A small quadcopter carries its lithium cell under a flat frame plate 2 mm thick. The pilot slides the cell in from behind. In mm from the plate's centre and underside, with +y aft:
- The cell is up to 17 x 7.5 x 45, sometimes 0.5 smaller, and weighs 13 g. It must resist 1.3 N rearward.
- M1.4 screws come up through the plate at y = ±18.03, with 3 mm washers and heads reaching 0.8 below their seat. They can clamp this part.
- A crash may drive the front screw down, so the cell must stay behind it. The rear screw slides in its upper mount, so a crash doesn't drive it down; its head must never touch the cell.
- The plate has open windows outboard of straight edges at x = ±8, clear for y within ±3. A circuit board with edges at x = ±7 starts at z = 2.8.
- Motor wires hang beyond x = ±2.7 near y = ±12.5.
- 3,000 a year.

The cells vary by 0.5 mm, so the holder must spring. TPU does that and is kind to a soft pouch.

A loop 14 mm long with 1 mm walls surrounds the cell. Six ribs, 0.4 mm high, press on it, ramped over 2.5 mm at the rear mouth so that it slides in. I estimate 2.5 N of grip on the smallest cell, against 1.3 N needed; this is to be tested.

A spine 4 mm wide runs between the hanging wires to both screws. From y = -13 a strap of the same width, 1.4 thick in front and 1 below, runs down the cell's front and back under it to the loop's floor. It keeps the cell behind the front screw, in flight and in a frontal crash. Stopped from 5 m/s within 12.5 mm, the cell pushes with 0.013 x 1000 = 13 N. Less 2.5 N of grip, that would act some 1.3 mm below the root of a plain stop 1.8 mm deep: 10.5 x 1.3 / (4 x 1.4² / 6) = 10 MPa, at which soft TPU folds. Spine and strap share the pull instead, at 10.5 / 2 / (4 x 1) = 1.3 MPa under the cell. The strap's front bends between them, at about 10.5 x 7.5 / 8 / (4 x 1.4² / 6) = 7.5 MPa if its corners give like hinges. It bows, but held at both ends it can't fold away from the cell. The rear eye is 0.8 mm thick, so the head ends 1.6 mm below the plate, in a well. The cell lies 2.6 mm below, which leaves 1 mm.

Two hooks, 6 mm long, clip over the window edges and steady the loop. It is injection moulded, with one slide from behind for the bore, the strap's inside and the well.

The model, in build123d:

```python
"""Battery holder."""

import functools
import math
from build123d import *

STACK_PITCH = 25.5  # standard 25.5 x 25.5 board pattern, one corner forward
STACK_R = STACK_PITCH / math.sqrt(2)
SCREW_CLEAR = 1.5
PLATE_T = 2
SIDE_WINDOW = ((8, 5.6), (10.5, 8.3), (15.3, 3.6))
CELL_W = 17
CELL_H = 7.5
CELL_FRONT = -13
HOLDER_Y, HOLDER_WALL, HOLDER_ROOF = (-3, 11), 1, 2.6  # the loop reaches past the cell's centre of mass
GRIP_R, GRIP_H, GRIP_X, GRIP_RAMP = 1, 0.4, 5.5, 2.5  # six ribs spring the walls: 7 N of grip on this cell, 2.5 N on one 0.5 under size
HOOK_L, HOOK_LIP, HOOK_H, HOOK_GRIP, HOOK_SEAT = 6, 0.7, 0.9, 0.1, 1.2
SPINE_W, EYE_WELL, EYE_T, STRAP_T = 4, 3.4, 0.8, 1.4
HUNG = (Align.CENTER, Align.CENTER, Align.MAX)


def turned(*points):
    """A solid of revolution about z from its half section (radius, height)."""
    with BuildPart() as body:
        with BuildSketch(Plane.XZ):
            Polygon(*points, align=None)
        revolve(axis=Axis.Z)
    return body.part


def holder_bore():
    """The room for the cell, between six ribs that ramp up from the loop's rear mouth."""
    (front, rear), middle, sunk = HOLDER_Y, -HOLDER_ROOF - CELL_H / 2, GRIP_R - GRIP_H
    with BuildPart() as bore:
        with BuildSketch(Plane.XZ.offset(-front)):
            with Locations((0, middle)):
                RectangleRounded(CELL_W, CELL_H, 1)
        extrude(amount=front - rear)
        ribs = ((GRIP_X, CELL_H / 2 + sunk), (CELL_W / 2 + sunk, 0), (GRIP_X, -CELL_H / 2 - sunk))
        with Locations(*[Plane((side * x, rear, middle + z), z_dir=(0, -1, 0)) for x, z in ribs for side in (1, -1)]):
            add(turned((0, 0), (sunk - 0.1, 0), (GRIP_R, GRIP_RAMP), (GRIP_R, rear - front), (0, rear - front)), mode=Mode.SUBTRACT)
    return bore.part


@functools.cache
def make_battery_holder():
    """A loop round the cell, on a spine that the front and rear stack screws fix to the plate. Two hooks in the side windows steady it."""
    (front, rear), roof, edge = HOLDER_Y, HOLDER_WALL - HOLDER_ROOF, SIDE_WINDOW[0][0]
    post, lip, under, back = edge - HOOK_GRIP, edge - HOOK_LIP, PLATE_T - HOOK_GRIP, edge - HOOK_GRIP + HOLDER_WALL
    with BuildPart() as holder:
        with BuildSketch(Plane.XZ.offset(-front)):
            with Locations((0, -HOLDER_ROOF - CELL_H / 2)):
                RectangleRounded(CELL_W + 2 * HOLDER_WALL, CELL_H + 2 * HOLDER_WALL, 1 + HOLDER_WALL)
        extrude(amount=front - rear)
        with BuildSketch(Plane.XZ):
            Polygon((back, -HOLDER_ROOF - 0.5), (back, PLATE_T + HOOK_H), (edge + 0.2, PLATE_T + HOOK_H), (lip, under + 0.3), (lip, under), (post, under), (post, 0), (edge - HOOK_SEAT, 0),
                    (edge - HOOK_SEAT, -0.6), (post, roof), (post, -HOLDER_ROOF - 0.5), align=None)
            mirror(about=Plane.YZ)
        extrude(amount=HOOK_L / 2, both=True)
        add(holder_bore(), mode=Mode.SUBTRACT)

        # The spine is a channel that lies between the plate and the cell, from a strap round the cell's front to a well that keeps the rear screw's head off it
        with BuildSketch():
            with Locations((0, CELL_FRONT - STRAP_T)):
                Rectangle(SPINE_W, STACK_R - CELL_FRONT, align=(Align.CENTER, Align.MIN))
            with Locations((0, STACK_R)):
                Circle(EYE_WELL / 2 + HOLDER_WALL)
        extrude(amount=-HOLDER_ROOF)
        with Locations((0, CELL_FRONT, -HOLDER_ROOF)):  # the strap runs down the cell's front
            Box(SPINE_W, STRAP_T, CELL_H + HOLDER_WALL, align=(Align.CENTER, Align.MAX, Align.MAX))
        with Locations((0, CELL_FRONT, -HOLDER_ROOF - CELL_H)):  # and back under it to the loop's floor, so that a crash can't fold it away
            Box(SPINE_W, front - CELL_FRONT, HOLDER_WALL, align=(Align.CENTER, Align.MIN, Align.MAX))
        with BuildSketch():
            with Locations((0, CELL_FRONT + HOLDER_WALL)):
                SlotOverall(STACK_R - CELL_FRONT - EYE_WELL - HOLDER_WALL, SPINE_W - 2 * HOLDER_WALL, rotation=90, align=(Align.MIN, Align.CENTER))
        extrude(amount=roof, mode=Mode.SUBTRACT)
        with BuildSketch(Plane.XY.offset(-EYE_T)):
            with Locations((0, STACK_R + EYE_WELL / 2)):
                SlotCenterToCenter(EYE_WELL, EYE_WELL, rotation=90)
        extrude(amount=-HOLDER_ROOF, mode=Mode.SUBTRACT)
        with BuildSketch():  # the front eye is a flat tab
            with Locations((0, -STACK_R)):
                Circle(SPINE_W / 2)
                Rectangle(SPINE_W, STACK_R + CELL_FRONT, align=(Align.CENTER, Align.MIN))
        extrude(amount=-EYE_T)
        with GridLocations(0, 2 * STACK_R, 1, 2):
            Cylinder(SCREW_CLEAR / 2, EYE_T, align=HUNG, mode=Mode.SUBTRACT)
    return holder.part


result = make_battery_holder()
```
